Three joints in a robot's head are driven by a servo on one side only. On the other side each needs a short pin that carries a ball bearing. Three a year, all the same.

The pin sits on the inner face of a 3 mm wall, which is the datum. The wall has 3.4 mm holes on a 14 mm circle round the joint's axis, and M3 × 6 screws come through two opposite ones from outside. The bearing is a 696: bore 6, outside 15, width 5 mm, with an inner ring 8.9 mm across its shoulder. It is held in the neighbouring part and starts 4 mm from the datum.

The pin must not turn in the wall. Load is 100 N across the axis at worst, with slow swings of up to 50 degrees.

Round, small and fitted to a bearing: a lathe part, from 6061 bar.

A 20 mm flange, 3.5 mm thick, lies against the wall. Two tapped M3 holes on the 14 mm circle take the screws, which reach 3 mm into it. Both sit off the axis, so the pin can't spin, as it could on one central screw.

An 8.5 mm collar carries on to 4 mm from the wall. It is smaller than the inner ring's 8.9 mm shoulder, so it touches that ring alone and the bearing runs free. Then comes the 6 mm journal, 5 mm long to match the bearing, a light press fit with a small chamfer at its end.

The load acts in the middle of the bearing, 2.5 mm from the collar: 100 × 2.5 / 21 mm³ = 12 MPa. Steel would bring nothing here but weight.

The model, in build123d:

```python
"""Pivot pin."""

import math
from build123d import *

BEARINGS = {"6202": (15, 35, 11, 21.4), "6004": (20, 42, 12, 27), "6805": (25, 37, 7, 28.8), "6804": (20, 32, 7, 23.8), "6802": (15, 24, 5, 17.9), "696": (6, 15, 5, 8.9)}  # bore, outside, width, inner ring
TIGHT = 0.01
HORN_D = 20
HORN_T = 3.5
HORN_PCD = 14
IDLER = 4  # flange and collar of a pivot pin


def sin(a):
    return math.sin(math.radians(a))


def cos(a):
    return math.cos(math.radians(a))


CUT = Mode.SUBTRACT


def circle_of(d, count=4, start=45):
    return [(d / 2 * cos(start + 360 * k / count), d / 2 * sin(start + 360 * k / count)) for k in range(count)]


def rounds(d, z0, z1, points=((0, 0),), mode=Mode.ADD, on=Location()):
    add([on * Solid.make_cylinder(d / 2, z1 - z0, Plane((x, y, z0))) for x, y in points], mode=mode)


def holes(d, z0, z1, points=((0, 0),), on=Location()):
    rounds(d, z0, z1, points, CUT, on)


def turned(profile, mode=Mode.ADD, on=Location()):
    """Revolves a profile of (radius, z) about z."""
    add(on * Solid.revolve(Face(Wire.make_polygon([(r, 0, z) for r, z in profile])), 360, Axis.Z), mode=mode)


def lathe_piece(profile):
    outside, inside = profile
    turned(outside + (inside[::-1] or [(0, outside[-1][1]), (0, outside[0][1])]))


PIN_HOLES = circle_of(HORN_PCD, 2)  # off the axis, so that the screws can't spin the pin


def pivot_pin_profile():
    bore, _, width, _ = BEARINGS["696"]
    r, end = (bore + TIGHT / 2) / 2, IDLER + width
    return [(HORN_D / 2, 0), (HORN_D / 2, HORN_T), (4.25, HORN_T), (4.25, IDLER), (r, IDLER), (r, end - 0.3), (r - 0.3, end)], []


with BuildPart() as pin:
    lathe_piece(pivot_pin_profile())
    holes(3, 0, HORN_T, PIN_HOLES)

result = pin.part
```
